Each carrier roller under a track turns on one sealed 6204 bearing, and something must hold the bearing on its axle and keep stones out of the roller. Take the bearing's outer face as datum. The axle ends 0.5 mm short of it and is tapped M12; the inner ring is 20 mm in the bore and 28.6 mm outside. A circlip in the roller, 1.75 mm thick with a 41 mm opening, lies against the outer ring. The turning roller ends 6 mm beyond the datum, where its mouth is 48 mm across. The piece stands still. It sees mud and water, and 800 go out a year.

Only the inner ring may be touched, since everything round it turns. A boss of 26 mm presses on that ring, stays within its 28.6 mm and passes through the circlip's 41 mm opening. Because the axle stops 0.5 mm short, the bolt's force goes into the ring and not into the axle's end.

The boss is 7 mm long, which holds the flange 1 mm off the roller's end face. The flange is 50 mm across and covers the 48 mm mouth, so grit has to find a narrow gap before it reaches the seal. It is 3 mm thick with a 1 mm chamfer outside.

A 13 mm hole passes the M12 bolt. The cap is turned and drilled from S235 bar, tumbled to break its edges, and zinc-plated.

CAD program (build123d, mm):

```python
"""Roller cap."""

from build123d import *

CAP_D = 50
CAP_T = 3
CAP_BOSS = 26
CAP_BOSS_L = 7
CAP_HOLE = 13


def outline(points):
    """A face inside corner points (x, y) or (x, y, radius)."""
    with BuildSketch(mode=Mode.PRIVATE) as face:
        with BuildLine():
            Polyline([p[:2] for p in points], close=True)
        make_face()
        for x, y, radius in (p for p in points if len(p) == 3):
            fillet(face.vertices().sort_by_distance((x, y, 0))[0], radius)
    return face.sketch if face.sketch.faces()[0].normal_at().Z > 0 else Sketch([-face.sketch.faces()[0]])


def half_section(points):
    """The face that a round piece is revolved from: points (radius, z) or (radius, z, corner radius)."""
    return Plane.XZ * outline(points)


r, top = CAP_D / 2, CAP_BOSS_L + CAP_T
with BuildPart() as cap:
    revolve(half_section([(0, 0), (CAP_BOSS / 2, 0), (CAP_BOSS / 2, CAP_BOSS_L), (r, CAP_BOSS_L), (r, top - 1), (r - 1, top), (0, top)]), Axis.Z)
    Hole(CAP_HOLE / 2)

result = cap.part
```
